First wheel after the motor in a four-stage servo gearbox. It must bring the motor's speed down 47:9 and pass the torque on to a small pinion that sits in its middle.

- Motor pinion: 9 teeth, module 0.3, 20 degrees, profile shift +0.45, 8.4 mm between axes.
- Motor: 30.5 mN m at stall, 22,300 rpm.
- Small pinion: 15 teeth, module 0.3, shift +0.65. Its lower 1 mm is soft and turned down to 5.0 mm over the teeth; it enters from above.
- Room: a round recess of 14.9 mm. With the wheel's underside at z = 0, the floor is at -0.35 mm and the next wheel turns at +1.4 mm.
- Greased, in a sealed case.

The ratio fixes 47 teeth, and the axes are at the standard distance for 56 teeth. The motor pinion's shift of +0.45 is therefore answered by -0.45 here. That gives 14.43 mm over the tips, which clears the recess by 0.23 mm. Each tooth is 0.03 mm thinner for backlash.

At stall the tooth force is 0.0305 / 0.00135 = 23 N. On a face 1 mm wide that makes a flank pressure of about 1,500 MPa, so the steel is case-hardened 16MnCr5. At 1 mm the wheel also keeps 0.4 mm from the one above.

The blank is a turned disc, broached, hobbed, hardened and ground flat. Its hole has the pinion's own tooth form, 0.02 mm tight across the stub, so the torque goes through teeth and not through friction alone. The hard hole grips the soft stub, and a 0.3 mm lead-in on top starts it straight.

The model, in FreeCAD:

```python
"""Wheel A."""

import math

import FreeCAD as App
import Part
from FreeCAD import Vector


class Gear:
    def __init__(self, module, teeth, shift, thinner, topped=0, pressure=20):
        self.module = module
        self.teeth = teeth
        self.shift = shift
        self.thinner = thinner
        self.topped = topped
        self.pressure = pressure


class Stub:
    def __init__(self, d, length, pilot):
        self.d = d
        self.length = length
        self.pilot = pilot


LEAD_IN = 0.3
WHEEL_A = Gear(0.3, 47, -0.45, 0.03)
PINION_A = Gear(0.3, 15, 0.65, 0.01, 0.15)
PRESS = 0.02
WHEEL_A_W = 1
STUB_A = Stub(5, WHEEL_A_W, 4.2)


def tip_d(gear):
    return gear.module * (gear.teeth + 2 + 2 * (gear.shift - gear.topped))


def root_d(gear):
    return gear.module * (gear.teeth - 2.5 + 2 * gear.shift)


def flank(gear, inner_d, outer_d, thinner):
    """(radius, half the tooth's angle) along an involute flank; it runs radially below the base circle."""
    involute = lambda a: math.tan(a) - a
    pressure, pitch_r = math.radians(gear.pressure), gear.module * gear.teeth / 2
    base_r = pitch_r * math.cos(pressure)
    thickness = gear.module * (math.pi / 2 + 2 * gear.shift * math.tan(pressure)) - thinner
    start = max(base_r, inner_d / 2)
    radii = [inner_d / 2] * (start > inner_d / 2) + [start + (outer_d / 2 - start) * (k / 4) ** 1.5 for k in range(5)]
    return [(r, thickness / 2 / pitch_r + involute(pressure) - involute(math.acos(min(base_r / r, 1)))) for r in radii]


def polar(radius, angle):
    return Vector(radius * math.cos(angle), radius * math.sin(angle), 0)


def toothed(gear, inner_d, outer_d, thinner):
    """A toothed outline between two diameters, with a tooth on +X."""
    side, step = flank(gear, inner_d, outer_d, thinner), 2 * math.pi / gear.teeth
    edges = []
    for k in range(gear.teeth):
        rising, falling = ([polar(r, k * step + hand * a) for r, a in side] for hand in (-1, 1))
        rising_curve, falling_curve = Part.BSplineCurve(), Part.BSplineCurve()
        rising_curve.interpolate(rising[-5:])
        falling_curve.interpolate(falling[-5:])
        if len(rising) > 5:
            edges.append(Part.makeLine(rising[0], rising[1]))
        edges.append(rising_curve.toShape())
        edges.append(Part.Arc(rising[-1], polar(outer_d / 2, k * step), falling[-1]).toShape())
        edges.append(falling_curve.toShape())
        if len(falling) > 5:
            edges.append(Part.makeLine(falling[1], falling[0]))
        next_rising = polar(inner_d / 2, (k + 1) * step - side[0][1])
        edges.append(Part.Arc(falling[0], polar(inner_d / 2, (k + 0.5) * step), next_rising).toShape())
    return Part.Face(Part.Wire(edges))


def hobbed(gear):
    """What the hob leaves of a blank; the teeth run out past its rim."""
    over = tip_d(gear) + gear.module / 10
    return toothed(gear, root_d(gear), over, gear.thinner)


def stub_hole(pinion, stub):
    """The broached hole that grips a pinion's stub."""
    return toothed(pinion, stub.pilot + PRESS, stub.d - PRESS, pinion.thinner + PRESS / 2)


def seat(diameter, depth, lead_in=LEAD_IN):
    """A flat-bottomed bore with a lead-in."""
    bore = Part.makeCylinder(diameter / 2, depth, Vector(0, 0, -depth))
    cone = Part.makeCone(diameter / 2, diameter / 2 + lead_in, lead_in, Vector(0, 0, -lead_in))
    return bore.fuse(cone)


gear = WHEEL_A
its_pinion = PINION_A
stub = STUB_A
up = Vector(0, 0, stub.length)

wheel = Part.makeCylinder(tip_d(gear) / 2, stub.length)
# The cylinder's seam goes into a tooth gap
wheel.rotate(Vector(0, 0, 0), Vector(0, 0, 1), 180 / gear.teeth)
wheel = wheel.common(hobbed(gear).extrude(up))
wheel = wheel.cut(seat(stub.pilot, stub.length).translated(up))
wheel = wheel.cut(stub_hole(its_pinion, stub).extrude(up))

result = wheel
Part.show(result)
```
